Cut wire ends, up to 1 mm thick and 6 mm long, are sucked away right above the jaws of a lead trimmer, and this part is the mouth of the suction line. It sits for good in a 6.1 mm hole in a holder of 1 mm stainless spring sheet, with the jaws below. Above, a soft hose, 6 mm outside and 4 mm inside, has to stay on while the tool turns and travels, yet come off by hand when it clogs. The wire ends are sharp copper and arrive many times a minute. 200 a year.

The part is a small nipple, 12 mm long, turned from 303 stainless bar in one clamping. Stainless stands up to the copper ends and can be soldered to the holder.

A spigot, 6 mm across and 1 mm long, fills the sheet's thickness and ends flush below, with 0.05 mm all round for solder. A collar of 7.5 mm rests on the sheet, takes the push when the hose is fitted and gives it a stop.

The bore is 3.2 mm, three times the thickest lead. It opens to 5 mm at the mouth by a 45 degree flare, so an end that arrives off centre is guided in and not caught on an edge.

The hose goes over a 4.6 mm shank with a 5.2 mm barb. The barb stretches the hose's bore by 30 percent, enough to hold in use and still let go by hand. The shank's wall is 0.7 mm.

The part in build123d (millimetres):

```python
"""Nozzle. A nipple with a flared mouth. The soft 6 x 4 hose is pushed over its barb, down to the collar."""

from build123d import *

HOLDER_T = 1
NOZZLE_L, NOZZLE_BORE, NOZZLE_MOUTH, NOZZLE_SPIGOT, NOZZLE_COLLAR, NOZZLE_SHANK, NOZZLE_BARB = 12, 3.2, 5, 6, 7.5, 4.6, 5.2
COLLAR_TOP, BARB_Z = HOLDER_T + 1.5, 8.5


def outline(points):
    """A face through (x, y) or (x, y, corner radius)."""
    with BuildSketch() as sketch:
        with BuildLine():
            Polyline(*[p[:2] for p in points], close=True)
        make_face()
        for p in points:
            if len(p) > 2:
                fillet(sketch.vertices().sort_by_distance((p[0], p[1], 0))[0], p[2])
    return sketch.sketch


def turned(profile, mode=Mode.ADD):
    """Revolves (radius, z) about Z."""
    revolve(Plane.XZ.location * outline(profile), Axis.Z, mode=mode)


bore, mouth, spigot, collar, shank, barb = (d / 2 for d in (NOZZLE_BORE, NOZZLE_MOUTH, NOZZLE_SPIGOT, NOZZLE_COLLAR, NOZZLE_SHANK, NOZZLE_BARB))
with BuildPart() as nozzle:
    turned([(mouth, 0), (spigot, 0), (spigot, HOLDER_T), (collar, HOLDER_T), (collar, COLLAR_TOP), (shank, COLLAR_TOP), (shank, BARB_Z),
            (barb, BARB_Z), (bore + 0.4, NOZZLE_L), (bore, NOZZLE_L), (bore, mouth - bore)])

result = nozzle.part
```
